A motor's brake disc must turn with the shaft yet slide along it by a few tenths of a millimetre, and this hub joins the two. It is pressed on a knurled seat of 10.56 mm; measured along the shaft from the armature's face, the 3 mm thick disc starts at 0, a fixed plate with a 28 mm bore spans 3 to 5 mm, and the rotor core begins at 15.4 mm. The armature doesn't turn and creeps 0.16 mm toward the hub as the disc wears, the disc's opening will be cut to match the hub, and up to 0.75 N m passes with no more than half a degree of rocking each way; 30,000 a year.

Rocking falls as the driving flats grow, so the hub is a broad square that still passes the 28 mm bore: 18 mm across flats with 1.5 mm corners, 24.2 mm over them. With 0.12 mm of play in the disc it rocks 0.06 / 7.5 = 0.008 rad, about 0.46°. Each flat carries 750 / (4 × 7.5) = 25 N.

A square with a round bore and equal height everywhere is an easy shape for powder. It is pressed in one level, sintered and tumbled, and needs no machining. The chamfers end on 0.15 mm lands, because a punch with a knife edge would chip.

The hub is 6 mm long, twice the disc's thickness, which gives the press fit its length. It starts 0.4 mm from the armature, so 0.24 mm remains when the disc is worn out.

The part in CadQuery (millimetres):

```python
"""Brake hub. z = 0 is its end toward the armature, 0.4 mm from the armature's face; z points to the rotor core."""

import cadquery as cq

LEAD_IN = 0.3  # chamfer where a piece is pushed in
HUB_SEAT_D = 10.5  # plain bore, pressed on the shaft's knurl
HUB_AF = 18
HUB_R = 1.5
HUB_H = 6
PUNCH_LAND = 0.15


def hub_outline(inset=0):
    return cq.Sketch().rect(HUB_AF - 2 * inset, HUB_AF - 2 * inset).vertices().fillet(HUB_R - inset).reset()


bore = HUB_SEAT_D / 2
body = cq.Workplane("XY", origin=(0, 0, LEAD_IN)).placeSketch(hub_outline()).extrude(HUB_H - 2 * LEAD_IN)
# each chamfer ends on a land, which spares the punch
ends = (
    cq.Workplane("XY")
    .placeSketch(hub_outline(PUNCH_LAND))
    .extrude(HUB_H)
    .faces("<Z or >Z")
    .edges()
    .chamfer(LEAD_IN)
)
bore_cut = (
    cq.Workplane("XZ")
    .polyline([
        (0, 0),
        (bore + PUNCH_LAND + LEAD_IN, 0),
        (bore + PUNCH_LAND, LEAD_IN),
        (bore, LEAD_IN),
        (bore, HUB_H - LEAD_IN),
        (bore + PUNCH_LAND, HUB_H - LEAD_IN),
        (bore + PUNCH_LAND + LEAD_IN, HUB_H),
        (0, HUB_H),
    ])
    .close()
    .revolve(360, (0, 0, 0), (0, 1, 0))
)
hub = body.union(ends).cut(bore_cut)

result = hub
```
